- Takes the drive from a bevel wheel to the two halves of a track sprocket.
- All three have 15 mm bores with 5 mm keyways. Along the axis from the track's middle: bevel wheel hub −19 to 3 mm, sprocket halves −35 to −19 and 19 to 35.
- Each sprocket half runs in its own bearing, so the shaft carries torque and keeps the parts in place along the axis.
- Discs screwed to the halves close the bores at ±35.
- The bevel wheel brings in up to 16.5 N m, shared equally by the halves, in both directions.
- Damp and grit can get in when a seal wears.
- Two per robot, 80 a year.

With bores of 15 mm given, the shaft is turned to 14.98 mm so that the parts slide on. Stainless 303 stands the damp and turns well.

A collar of 20 mm fills the space from 3 to 19 mm, between the bevel wheel and one sprocket half. It keeps both in place without a loose spacer. The shaft ends at ±34, 1 mm short of the discs, so they clamp on the halves and not on the shaft.

One keyway for a 32 mm key serves the bevel wheel and the half beside it. A 12 mm key drives the far half. At the bevel wheel 16.5 N m makes 2,200 N at the shaft's surface. On 15.5 × 2 mm of key that is 71 MPa. Beyond the wheel each side carries half the torque, but the short key is straight for only 7 mm, so it bears 1,100 / (7 × 2) = 79 MPa.

The part in build123d (millimetres):

```python
"""Drive shaft."""

from build123d import *

SPROCKET_KEY = (5, 9.8)  # DIN 6885 keyway: width, and its floor from the axis
DRIVE_KEYS, DRIVE_KEYWAY, BEVEL_HUB = [(32, -17), (12, 26.5)], 4.5, (-3, 19)  # length and place of each key; the hub's ends are measured the other way along the axis
CUT = Mode.SUBTRACT
ALONG_X = Plane.YZ


def slot(a, b, width):
    with BuildSketch() as sketch:
        SlotCenterPoint(((a[0] + b[0]) / 2, (a[1] + b[1]) / 2), b, width)
    return sketch.sketch


def pad(sketch, z0, z1, on=Plane.XY, mode=Mode.ADD):
    extrude(on.offset(min(z0, z1)) * sketch, amount=abs(z1 - z0), dir=on.z_dir, mode=mode)


def pocket(sketch, z0, z1, on=Plane.XY):
    pad(sketch, z0, z1, on, CUT)


def turned(*profile):
    """A solid of revolution about z from the corners (diameter, z) of its section."""
    with BuildPart() as solid:
        with BuildSketch(Plane.XZ):
            Polygon(*[(d / 2, z) for d, z in profile], align=None)
        revolve(axis=Axis.Z)
    return solid.part


def key_seat(width, length, z, floor):
    """A DIN 6885 keyway on the +x side of a shaft."""
    pocket(slot((0, z - (length - width) / 2), (0, z + (length - width) / 2), width), floor, floor + width, ALONG_X)


low, high = -BEVEL_HUB[0], BEVEL_HUB[1]
with BuildPart() as shaft:
    add(turned((0, -34), (14, -34), (14.98, -33.5), (14.98, low), (20, low), (20, high), (14.98, high), (14.98, 33.5), (14, 34), (0, 34)))
    for length, z in DRIVE_KEYS:
        key_seat(SPROCKET_KEY[0], length, z, DRIVE_KEYWAY)

result = shaft.part
```
